A robot's forearm rolls about its own length on this part, which joins it to its bearings and its drive. 300 a year.

Datum: the floor of a recess in the aluminium forearm, x = 0, negative toward the elbow.

- The recess is 95 mm across and 5 mm deep, with 12 M8 threads, 24 mm deep, on a 76 mm circle.
- Two tapered roller bearings, bore 95 mm, width 23 mm, stand back to back. The rear inner ring's back is at x = −72, the front one's at −20. A shim and a seal sleeve fill the space from there to the forearm's face, and the whole stack must be drawn together. An inner ring's rib is 112 mm across.
- The drive is a splined tube: 64 teeth, module 0.8, 25°, 20 mm long, ending at x = −2. Its neck is 48 mm, and its flange reaches x = −78.
- Loads: 2,500 N m of tilt, 3.3 kN across, 660 N m of torque.

Screwing this part to the forearm must also clamp the bearings. So it has a collar at the rear, 108 mm across, below the ring's 112 mm rib. The 12 screws pull the collar toward the forearm and squeeze both inner rings, the shim and the sleeve between them. The part's front end stops on the recess's floor, so the shim, chosen at assembly, sets the bearings' preload, and most of the screws' pull stays out of the rollers.

On the 76 mm circle, 2,500 N m loads the worst M8 with 4 × 2,500 / (12 × 0.076) = 11 kN, below a preload of about 18 kN. The screws enter from the rear with sunk heads, since the drive's flange passes 1 mm behind.

The bore is 54 mm, which leaves the drive's neck free to bend, and closes to the spline only at the front. At 660 N m the spline's flanks bear about 22 MPa, so plain C45 will do.

It is turned, drilled and broached. The bearing seat, 95.02 mm, and the pilot, 94.96 mm, are ground in one chucking, so the forearm runs true.

CAD program (build123d, mm):

```python
"""Forearm journal. Bolted to the forearm's hub, it draws the cones together between its collar and the seal sleeve.
It lies along z, which counts from the elbow's axis: the brief's x = 0 is at z = 410. The quill is the drive's splined tube."""

import math
from collections import namedtuple
from build123d import *

Thread = namedtuple("Thread", "pitch clear head socket")
THREADS = {3: Thread(0.5, 3.4, 5.5, 2.5), 4: Thread(0.7, 4.5, 7, 3), 5: Thread(0.8, 5.5, 8.5, 4), 6: Thread(1, 6.6, 10, 5),
           8: Thread(1.25, 9, 13, 6), 10: Thread(1.5, 11, 16, 8), 12: Thread(1.75, 13.5, 18, 10)}  # ISO 4762, ISO 273
Ring = namedtuple("Ring", "bore d width")
B32919 = Ring(95, 130, 23)
LEAD_IN = 0.8
TIGHT = 0.01  # the bearing seat is ground larger than its rings' bore by twice this (m5)
Reducer = namedtuple("Reducer", "spigot back d flange nose nose_length carrier out_d out bearing case_circle case_screw case_count out_circle out_screw out_count input_d ratio face_seal")
J4_UNIT = Reducer(142, 60, 168, 12, 142, 8, 112, 112, 30, 134, 154, 6, 12, 92, 8, 8, 70, 36, 0)  # hollow; it turns the forearm, which has bearings of its own
J4_SEAT_X = 290
FOREARM_X = 405
CUP_GAP = 6
FOREARM_COLLAR, FOREARM_COLLAR_T, FOREARM_PILOT, FOREARM_CIRCLE, FOREARM_SCREWS = 108, 5, 5, 76, 12  # of the forearm's journal
QUILL_FLANGE = 12
QUILL_SPLINE = 20
QUILL_GAP = 1
Socket = namedtuple("Socket", "d bore mouth teeth")
SOCKET_GAP = 2
J4_OUTPUT_SOCKET = Socket(B32919.bore, 54, J4_SEAT_X + J4_UNIT.out + QUILL_FLANGE + QUILL_GAP, 64)  # the forearm's journal, with z from the elbow's axis: a plain bore, then the quill's spline
SPLINE_MODULE = 0.8
SPLINE_ANGLE = 25


def polar(r, angle):
    return r * math.cos(math.radians(angle)), r * math.sin(math.radians(angle))


def circle_of(d, count, start=0.0):
    return [polar(d / 2, start + 360 * k / count) for k in range(count)]


def on_z(z=0.0, x=0.0, y=0.0, way=1):
    """A face at that height, looking up or down. Its u is x."""
    return Plane((x, y, z), (1, 0, 0), (0, 0, way))


def outline(plane, points):
    """A face through corners (u, v) or (u, v, radius)."""
    face = Face(Wire.make_polygon([p[:2] for p in points]))
    for u, v, *r in points:
        if r and r[0]:
            face = face.fillet_2d(r[0], [face.vertices().sort_by_distance((u, v, 0))[0]])
    face = face if face.normal_at().Z > 0 else -face
    return face.moved(plane.location)


def turned(profile, plane=Plane.XY, mode=Mode.ADD):
    """Revolves corners (radius, height) about the plane's normal."""
    return revolve(outline(Plane(plane.origin, plane.x_dir, -plane.y_dir), profile), Axis(plane.origin, plane.z_dir), mode=mode)


def stepped(steps, edge=LEAD_IN):
    """The side of a shaft from steps (diameter, from, to), with a chamfer at each end."""
    side = [p for d, a, b in steps for p in ((d / 2, a), (d / 2, b))]
    (r0, z0), (r1, z1) = side[0], side[-1]
    return [(r0 - edge, z0), (r0, z0 + edge), *side[1:-1], (r1, z1 - edge), (r1 - edge, z1)]


def bored(steps, edge=LEAD_IN):
    """The side of a bore from steps (diameter, from, to), with a chamfer at each mouth, last to first."""
    side = [p for d, a, b in steps for p in ((d / 2, a), (d / 2, b))]
    (r0, z0), (r1, z1) = side[0], side[-1]
    return [(r1 + edge, z1), (r1, z1 - edge), *side[-2:0:-1], (r0, z0 + edge), (r0 + edge, z0)]


def in_turn(start, *steps):
    """Steps (diameter, from, to) from where the first starts, and each one's diameter and end."""
    return [(d, a, b) for (d, b), a in zip(steps, [start, *(end for d, end in steps)])]


class Holes(namedtuple("Holes", "face spots d depth kind through sunk pitch above", defaults=("drill", True, None, None, 0))):
    """Equal holes at spots of a face. kind: drill, tap or ream. sunk: a counterbore's diameter and depth. above: cast metal over the face."""

    def places(self, lift=0.0):
        return [self.face.location * Pos(u, v, lift) for u, v in self.spots]

    def lead(self):
        return self.pitch or THREADS[self.d].pitch

    def mouth(self):
        return self.sunk[0] if self.sunk else self.d

    def core(self):
        """The drill, and how deep it goes in a blind hole."""
        if self.kind == "tap":
            return round(self.d - self.lead() + 0.001, 1), self.depth + 2.5 * self.lead()
        return (round(self.d - 0.3, 1), self.depth + 0.5) if self.kind == "ream" else (self.d, self.depth)


def clear(face, spots, size, depth, **more):
    return Holes(face, spots, THREADS[size].clear, depth, **more)


def cut_holes(*sets):
    for h in sets:
        r, top = h.d / 2, h.above
        side = [(h.sunk[0] / 2, top), (h.sunk[0] / 2, -h.sunk[1]), (r, -h.sunk[1])] if h.sunk else [(r, top)]
        if not h.through:
            core, deep = h.core()
            side += [(r, -h.depth), *[(core / 2, -h.depth), (core / 2, -deep)] * (core < h.d), (0, -deep - 0.18 * core)]
        else:
            side += [(r, -h.depth), (0, -h.depth)]
        tool = Solid.revolve(outline(Plane.XZ, [(0, top), *side]), 360, Axis.Z)
        add([tool.moved(p) for p in h.places()], mode=Mode.SUBTRACT)


def sliding(d):
    """A spigot that slides into a seat of that size."""
    return d - round(d / 2500, 2)


def half_tooth(module, teeth, r, thin, angle=20):
    """Half the angle that an involute tooth takes at that radius, in radians."""
    pitch, alpha = module * teeth / 2, math.radians(angle)
    roll = math.acos(min(1, pitch * math.cos(alpha) / r))
    return (math.pi * module / 2 - thin) / (2 * pitch) + math.tan(alpha) - alpha - math.tan(roll) + roll


def tooth_outline(module, teeth, root, tip, thin, angle=20):
    """Involute teeth between two radii, one of them on +x."""
    start = max(root, module * teeth / 2 * math.cos(math.radians(angle)))
    edges = []
    for k in range(teeth):
        at = lambda r, side, turn=0: Vector(*polar(r, 360 * (k + turn) / teeth + side * math.degrees(half_tooth(module, teeth, r, thin, angle))))
        flank = [start + (tip - start) * t for t in (0, 0.1, 0.3, 0.6, 1)]
        edges += [Edge.make_spline([at(r, -1) for r in flank]), Edge.make_line(at(tip, -1), at(tip, 1)), Edge.make_spline([at(r, 1) for r in flank[::-1]])]
        if start > root + 0.4:
            edges += [Edge.make_line(at(start, 1), at(root, 1)), Edge.make_line(at(root, 1), at(root, -1, 1)), Edge.make_line(at(root, -1, 1), at(start, -1, 1))]
        else:
            edges += [Edge.make_three_point_arc(at(start, 1), Vector(*polar(root, 360 * (k + 0.5) / teeth)), at(start, -1, 1))]
    return Wire(edges)


FOREARM_SEAT = FOREARM_X + FOREARM_PILOT
REAR_CONE_X = J4_OUTPUT_SOCKET.mouth + FOREARM_COLLAR_T
CUP_SHOULDER_X = REAR_CONE_X + B32919.width
FRONT_CONE_X = CUP_SHOULDER_X + CUP_GAP + B32919.width
FOREARM_SPOTS = circle_of(FOREARM_CIRCLE, FOREARM_SCREWS, 180 / FOREARM_SCREWS)


def spline_d(s, modules):
    """The diameter that lies so many modules outside the pitch circle."""
    return round(SPLINE_MODULE * (s.teeth + 2 * modules), 2)


def socket_outline(s):
    """What the broach cuts."""
    return tooth_outline(SPLINE_MODULE, s.teeth, spline_d(s, -0.7) / 2, spline_d(s, 1.15) / 2, 0, SPLINE_ANGLE)


QUILL_TEETH = (FOREARM_SEAT - SOCKET_GAP - QUILL_SPLINE, FOREARM_SEAT - SOCKET_GAP)
QUILL_MINOR = spline_d(J4_OUTPUT_SOCKET, -0.5) / 2
FOREARM_JOURNAL = (stepped(in_turn(J4_OUTPUT_SOCKET.mouth, (FOREARM_COLLAR, REAR_CONE_X), (J4_OUTPUT_SOCKET.d + 2 * TIGHT, FRONT_CONE_X), (sliding(J4_OUTPUT_SOCKET.d), FOREARM_SEAT)))
                   + bored([(J4_OUTPUT_SOCKET.bore, J4_OUTPUT_SOCKET.mouth, QUILL_TEETH[0] - 1), (2 * QUILL_MINOR, QUILL_TEETH[0] + 0.5, FOREARM_SEAT)]))
FOREARM_JOURNAL_HOLES = clear(on_z(J4_OUTPUT_SOCKET.mouth, way=-1), FOREARM_SPOTS, 8, FOREARM_SEAT - J4_OUTPUT_SOCKET.mouth, sunk=(15, 9))

with BuildPart() as journal:
    turned(FOREARM_JOURNAL)
    extrude(Face(socket_outline(J4_OUTPUT_SOCKET)).moved(Pos(0, 0, FOREARM_SEAT)), QUILL_SPLINE + 2 * SOCKET_GAP, dir=(0, 0, -1), mode=Mode.SUBTRACT)
    cut_holes(FOREARM_JOURNAL_HOLES)

result = journal.part
```
